On each leg of a wearable frame a carrier holds the thigh strut. This part closes the side next to the wearer and takes the screws that set the strut's length. Datum: the thigh's twist axis, y = 0 at its upper seam, z outward, in mm.

- It lies on the carrier's flat face at z = −11.5.
- The surrounding cover's inner half widths are 21.6 near y = −5, 28.6 at y = −65 and 21.1 near y = −190. Its end walls are at y = −5.4 and −190.6.
- The carrier's neck, 28 wide, stands through the face down to y = −16.7.
- Two M4 screws, 45 apart on the centreline, hold the strut. The upper one sits at y = −97, −112 or −127. They are tightened to 0.8 N m.
- M3 screws pass into the cover at (±21.9, −42) and (±23.9, −76).
- Nothing may press on the thigh.
- 80 a year.

Nothing may press on the leg, so every screw is countersunk. That sets the thickness: an M4 head is 2.5 deep, and 3 mm takes it flush.

The three settings share one row of six holes, 15 apart from y = −97 to −172. At 0.8 N m an M4 screw pulls with about 0.8 / (0.2 × 0.004) = 1,000 N. The carrier backs the liner, so this load doesn't bend it. The head's cone presses on 47 mm² with 1,000 / 47 = 21 MPa, and tries to spread its hole with about as much; ABS yields at about 40.

The outline follows the cover with 0.2 of play: up to 56.8 wide at y = −65 and about 185 long. A notch 28.4 wide clears the neck. Four M3 countersinks near the edges draw the cover down. At the face their rims leave only 0.4 to the edge. That thin lip may crack, as the cover's wall stands 0.2 off and catches it only once it has yielded. Below the cone 2 mm remain, and these screws are tightened to no more than 0.3 N m.

A flat plate suits filament printing in ABS. It lies on the bed with its countersinks upward, so they need no support, and is then painted.

CAD program (CadQuery, mm):

```python
"""Thigh liner, turned a quarter about z: the datum's -y lies along +x here. The countersinks face -z, so it is turned over for printing."""

import cadquery as cq

FIXED = 0.2
CLEAR = {3: 3.4, 4: 4.5, 5: 5.3}  # clearance holes
SUNK = {3: (6.72, 1.86), 4: (8.96, 2.48), 6: (13.44, 3.72)}  # ISO 10642 head: across, high
SETTING_STEP = 15
HALF = 15
WALL = 2.4
NECK_D = 28
CARRIER_IN = 11.5
LINER_T = 3
LIMB_IN = CARRIER_IN + LINER_T
BOSS_IN = 6.5
CORE_END = 12

SPAN = 45  # between the two screws of a joint

STATIONS = (3, 65, 193)  # x of the cover's top, crease and bottom
WIDTHS = (24, 31, 23.5)  # half widths there
BOSSES = (42, 76)  # x of the cover's screws
STRUT_TOP = 100
SETTINGS = (-1, 0, 1)  # steps from the one in use


def both(half):
    """A whole outline from its right half."""
    return [*half, *[(x, -y) for x, y in reversed(half)]]


def half_width(x):
    """The cover's half width at x."""
    top, crease, end = zip(STATIONS, WIDTHS)
    (x0, y0), (x1, y1) = (top, crease) if x <= crease[0] else (crease, end)
    return y0 + (y1 - y0) * (x - x0) / (x1 - x0)


def limb_screws():
    """The four screws that draw a limb's cover down on its liner."""
    return [(x, side * (half_width(x) - BOSS_IN)) for x in BOSSES for side in (-1, 1)]


def setting_holes():
    return [(STRUT_TOP + CORE_END + x + SETTING_STEP * k, 0) for x in (0, SPAN) for k in SETTINGS]


def limb_liner():
    """The inner face of a limb's armour, with the row of holes that sets its length."""
    inset = WALL + FIXED
    top, crease, end = STATIONS
    half = [(x, y - inset) for x, y in zip((top + inset, crease, end - inset), WIDTHS)]
    neck = cq.Workplane("XY").box(HALF + 2, NECK_D + 2 * FIXED, 40, centered=(False, True, True))
    return (
        cq.Workplane("XY", origin=(0, 0, -LIMB_IN))
        .polyline(both(half))
        .close()
        .extrude(LINER_T)
        .cut(neck)
        .faces("<Z")
        .workplane(origin=(0, 0, 0))
        .pushPoints(setting_holes())
        .cskHole(CLEAR[4], SUNK[4][0], 90)
        .faces("<Z")
        .workplane(origin=(0, 0, 0))
        .pushPoints(limb_screws())
        .cskHole(CLEAR[3], SUNK[3][0], 90)
    )


result = limb_liner()
```
